An aluminium slide base has a T-slot under each guide rail, and we need the threads that go inside it: 3,000 pieces a year, one for each slot. The slot is 205 mm long, shut by a plate at each end, with a 4.5 mm mouth and a space 8.4 mm wide and 4 mm deep at full width, its inner corners rounded to 0.5 mm. From the plate at the motor end, a bearing block's M4 screws come down at 23.5 and 35.5 mm with up to 2 kN each in an overrun, and M3 rail screws at 60.5 mm and every 25 mm after that, six in all; the assembler can't see or reach the threads once the rail is on.

Eight loose nuts would each have to be fished into place out of sight. One long strip with all eight threads needs no searching: pushed in until its end meets the motor-end plate, it has every thread under its screw.

The slot suggests the section, 8 x 4 mm, and that is a stock size of bright flat bar. The bar comes with sharp edges, which would catch in the slot's rounded corners, so its four long edges are rounded to 0.5 mm. I saw it to 204.5 mm, so it never holds the far plate off the base, then drill and tap it in a jig that locates from the same end that stops on the plate. S235 is enough. At 2 kN an M4 thread with 3.7 mm of engagement shears at about 2,000 / (π × 3.3 × 3.7) = 52 MPa.

The strip also spreads each screw's pull along the slot's aluminium lips, where a short nut would load one spot. Blackening holds a film of oil, which keeps off rust.

The part in OpenSCAD (millimetres):

```openscad
// Nut strip. Its top is z = 0; the end at x = 0 stops on the motor plate.

$fn = 96;
eps = 0.01;

EDGE = 0.3;  // chamfer at the mouth of each hole
BASE_L = 205;
// a tapped strip in each top slot, for the block and a rail
STRIP_L = BASE_L - 0.5;
STRIP_W = 8;
STRIP_T = 4;
STRIP_R = 0.5;
BLOCK_X = 18;
BLOCK_L = 23;
BLOCK_SCREW_PITCH = 12;
BLOCK_THREAD = 4;
BLOCK_DOWEL_X = BLOCK_X + BLOCK_L / 2;
BLOCK_SCREW_XS = [BLOCK_DOWEL_X - BLOCK_SCREW_PITCH / 2, BLOCK_DOWEL_X + BLOCK_SCREW_PITCH / 2];
RAIL_X = 44;
RAIL_L = 158;
RAIL_PITCH = 25;
RAIL_HOLES = 6;
RAIL_SCREW_XS = [for (k = [0 : RAIL_HOLES - 1]) RAIL_X + RAIL_L / 2 + RAIL_PITCH * (k - (RAIL_HOLES - 1) / 2)];
GUIDE_THREAD = 3;
STRIP_HOLES = [[BLOCK_THREAD, BLOCK_SCREW_XS], [GUIDE_THREAD, RAIL_SCREW_XS]];

// What a through hole takes away, from z = 0 down, with its chamfer.
module plain_hole(d, depth, mouth = EDGE) {
    rotate_extrude()
        polygon([
            [0, eps],
            [d / 2 + mouth, eps],
            [d / 2 + mouth, 0],
            [d / 2, -mouth],
            [d / 2, -depth - eps],
            [0, -depth - eps]
        ]);
}

module strip() {
    difference() {
        rotate([90, 0, 90])
            linear_extrude(height = STRIP_L)
                offset(r = STRIP_R) offset(delta = -STRIP_R)
                    translate([-STRIP_W / 2, -STRIP_T])
                        square([STRIP_W, STRIP_T]);
        for (holes = STRIP_HOLES, x = holes[1])
            translate([x, 0, 0])
                plain_hole(holes[0], STRIP_T);
    }
}

strip();
```
